A hydraulic cylinder of 55 mm bore works the toggles of a die casting machine. This part joins its piston to the crosshead. Distances run from the piston's front face, positive toward the crosshead.

- Piston: M24 × 2 thread from −38 to −15 mm, then a smooth Ø26 bore to 0. No oil may leak through this joint at 80 bar. An M6 set screw, 31 mm behind the front face, presses on the rod's thread and locks it.
- Crosshead: rear face at 251 mm, 40 mm thick, threaded M24 × 2 right through. An M6 set screw halfway along locks the rod here too.
- Gland: Ø32, with a seal and a wiper, from 0 to 52 mm when the piston is fully forward.
- Motion: 140 mm back and forth at 250 mm/s, in mineral oil.
- Force: 19 kN pushing forward, 12.6 kN pulling back.
- The last 25 mm of the return must be slowed. Oil leaves there through a Ø16 bore, 30 mm deep, in the cylinder's bottom, which the piston's rear face reaches at the end.
- Number: 100 a year.

The rod must push 19 kN, pull 12.6 kN, seal in the gland and the piston, and brake. I turn it from C45, which takes induction hardening, then grind and chrome the Ø32 length that runs in the gland.

Pushing goes through the shoulders of the Ø32 body. Pulling goes through the two M24 threads, whose Ø21 reliefs are the weakest sections: 12,600 N / 346 mm² = 36 MPa.

Behind the body a Ø26 spigot fills the piston's smooth bore. An O-ring in its groove stops oil that would otherwise creep along the thread.

The tail is a spear, Ø15.7 and 25 mm long. In the Ø16 outlet it leaves 0.15 mm all round, so the oil is throttled over the last 25 mm. Its first 8 mm taper, so the braking builds up gradually. The piston can be screwed on over it.

A Ø8 cross hole near the crosshead takes a tommy bar. In service it stays at least 40 mm clear of the gland. But this end, which has the lead-in chamfer, is pushed through the gland at assembly, where sharp edges on the hole could cut the lips of the seal and the wiper. So both mouths of the hole have a polished 1 mm radius.

The model, in CadQuery:

```python
"""Clamp rod. z = 0 is the piston's rear face, 38 mm behind the brief's datum; +z points to the crosshead."""

import cadquery as cq
from math import sqrt


def about(middle, size):
    return (middle - size / 2, middle + size / 2)


RUN = 0.06
PITCH = {4: 0.7, 5: 0.8, 6: 1, 8: 1.25, 10: 1.5, 12: 1.75, 16: 2, 20: 1.5, 24: 2, 30: 3.5, 36: 4, 90: 4}
TAIL_U = -625
TAIL_BOSS = 30
TOGGLE_Z, TAIL_PIN_U = 145, -480
DRIVE_LINK = 65
DRIVE_EYE = (68, -36)
CROSS_PIN_Z = 46
EYE_U, EYE_Z = TAIL_PIN_U + DRIVE_EYE[0], TOGGLE_Z + DRIVE_EYE[1]
CROSS_U = EYE_U - sqrt(DRIVE_LINK**2 - (EYE_Z - CROSS_PIN_Z) ** 2)
CROSS_T = 40
ROD_D = 32
ROD_THREAD = 24
ROD_SPIGOT = (26, 14)
PISTON_T = 38
BARREL_U = TAIL_U - TAIL_BOSS
GLAND_L = 44
CUSHION_D, CUSHION_L, CUSHION_TAPER, CUSHION_PLAY = 16, 25, 8, 0.3  # a spear on the rod all but shuts the outlet at the end of the opening
PISTON_U = BARREL_U - GLAND_L - PISTON_T
CLAMP_ROD_L = CROSS_U - CROSS_T / 2 - PISTON_U


def turned(profile):
    """A profile of (radius, z) revolved about the z axis."""
    return cq.Workplane("XZ").polyline(profile).close().revolve(360, (0, 0, 0), (0, 1, 0))


def groove(outer, root, span, corner):
    """Round the z axis."""
    inside, outside = root / 2, outer / 2 + 2
    section = (
        cq.Sketch()
        .push([((inside + outside) / 2, sum(span) / 2)])
        .rect(outside - inside, max(span) - min(span))
        .reset()
        .vertices()
        .fillet(corner)
    )
    return cq.Workplane("XZ").placeSketch(section).revolve(360, (0, 0, 0), (0, 1, 0))


def threaded_end(d, span):
    """A stud from its shoulder to its tip, with a relief and a chamfer."""
    way, r, depth = 1 if span[1] > span[0] else -1, d / 2, 0.75 * PITCH[d]
    relief = span[0] + way * 2 * PITCH[d]
    stud = turned([(0, span[0]), (r, span[0]), (r, span[1] - way * depth), (r - depth, span[1]), (0, span[1])])
    return stud.cut(groove(d, d - 2 * depth, (span[0], relief), 0.5))


def piston_rod(length):
    """From the piston's back, through its thread and its sealed spigot, to this length."""
    r, spigot, shoulder = (ROD_D - RUN) / 2, (ROD_SPIGOT[0] - RUN) / 2, PISTON_T - ROD_SPIGOT[1]
    return (
        turned([(0, shoulder), (spigot - 0.5, shoulder), (spigot, shoulder + 1.5), (spigot, PISTON_T), (r, PISTON_T), (r, length - 3), (r - 1, length), (0, length)])
        .union(threaded_end(ROD_THREAD, (shoulder, 1)))
        .cut(groove(ROD_D, ROD_SPIGOT[0] - 1.2, (PISTON_T - 2.5, PISTON_T), 0.5))
        .cut(groove(ROD_SPIGOT[0], ROD_SPIGOT[0] - 3.2, about(PISTON_T - ROD_SPIGOT[1] / 2, 2.7), 0.5))
    )


spear = (CUSHION_D - CUSHION_PLAY) / 2
tommy_hole = cq.Workplane("YZ").center(0, CLAMP_ROD_L - 14).circle(8 / 2).extrude(ROD_D, both=True)  # for a tommy bar

result = (
    piston_rod(CLAMP_ROD_L)
    .union(turned([(0, -CUSHION_L), (spear - 1, -CUSHION_L), (spear, CUSHION_TAPER - CUSHION_L), (spear, 1), (0, 1)]))
    .union(threaded_end(ROD_THREAD, (CLAMP_ROD_L, CLAMP_ROD_L + CROSS_T - 2)))
    .rotate((0, 0, 0), (0, 0, 1), 90)  # takes the seam of the turned faces away from the hole's mouths
    .cut(tommy_hole)
    .edges("<X or >X")  # both mouths, rounded and polished to spare the gland's seal and wiper at assembly
    .fillet(1)
)
```
